A hollow aluminium stem with an M16 x 1 thread carries each of the four outer suction cups of a robot gripper. The nut wanted here clamps it to a sheet-steel arm.

Measured from the arm's top face, the stem rises 7.9 mm. An air elbow with an 8 mm hexagon sits on the stem's end, and its sealing face must stay reachable, so the nut may stand no more than 0.2 mm above the stem. The arm's eye is 28.6 mm wide and polished; it should not be scratched when the nut is tightened. Technicians carry a 24 mm spanner.

The nut holds against a 100 N push on the cup and the robot's constant shaking, in damp workshop air. At four per gripper, 2,400 are needed each year.

A fine M16 nut this low is turned from hexagon bar in free-cutting steel, which threads cleanly, and nickel-plated against damp. The bar is 23.81 mm across flats and fits the 24 mm spanner with 0.19 mm of play, so the flats need no milling.

The height is 8 mm. It uses all of the stem's thread above the arm and ends 0.1 mm above the stem, which leaves the elbow's seat open.

The lowest millimetre is turned to a round face of 21 mm. Only this face touches the arm, so the hexagon's corners cannot scratch it. At 27.5 mm across, the corners also stay within the arm's eye. The upper corners are chamfered at 30°. About 3.9 mm of steel remains between thread and flats.

Nothing in the nut's shape keeps it from shaking loose, so it must be fitted with thread lock on the stem's thread, of a medium grade that the 24 mm spanner can still undo.

The part in OpenSCAD (millimetres):

```openscad
// Stem nut.

$fn = 96;

STEM_THREAD_D = 16;
LEAD_IN = 0.4;
NUT_AF = 23.812;  // 15/16 inch hexagon bar for a 24 mm spanner
NUT_H = 8;
NUT_FACE_D = 21;
NUT_FACE_H = 1;
eps = 0.01;

// A threaded hole through a part of height h, with a 45 degree lead-in at z = 0.
module tapped(d, h) {
    sink = d + LEAD_IN;
    translate([0, 0, -eps])
        cylinder(d = d, h = h + 2 * eps);
    translate([0, 0, -eps])
        cylinder(r1 = sink / 2 + eps, r2 = 0, h = sink / 2 + eps);
}

// A hexagon whose upper corners are chamfered at 30 degrees.
module hexagon(af, z0, z1) {
    flat = af / 2 - 0.1;
    corner = af / sqrt(3) + 0.1;
    drop = (corner - flat) * tan(30);
    intersection() {
        translate([0, 0, z0])
            cylinder(r = af / sqrt(3), h = z1 - z0, $fn = 6);
        rotate_extrude()
            polygon([
                [0, z0 - eps],
                [corner, z0 - eps],
                [corner, z1 - drop],
                [flat, z1],
                [0, z1]
            ]);
    }
}

difference() {
    union() {
        hexagon(NUT_AF, NUT_FACE_H, NUT_H);
        cylinder(d = NUT_FACE_D, h = NUT_FACE_H + eps);
    }
    tapped(STEM_THREAD_D, NUT_H);
}
```
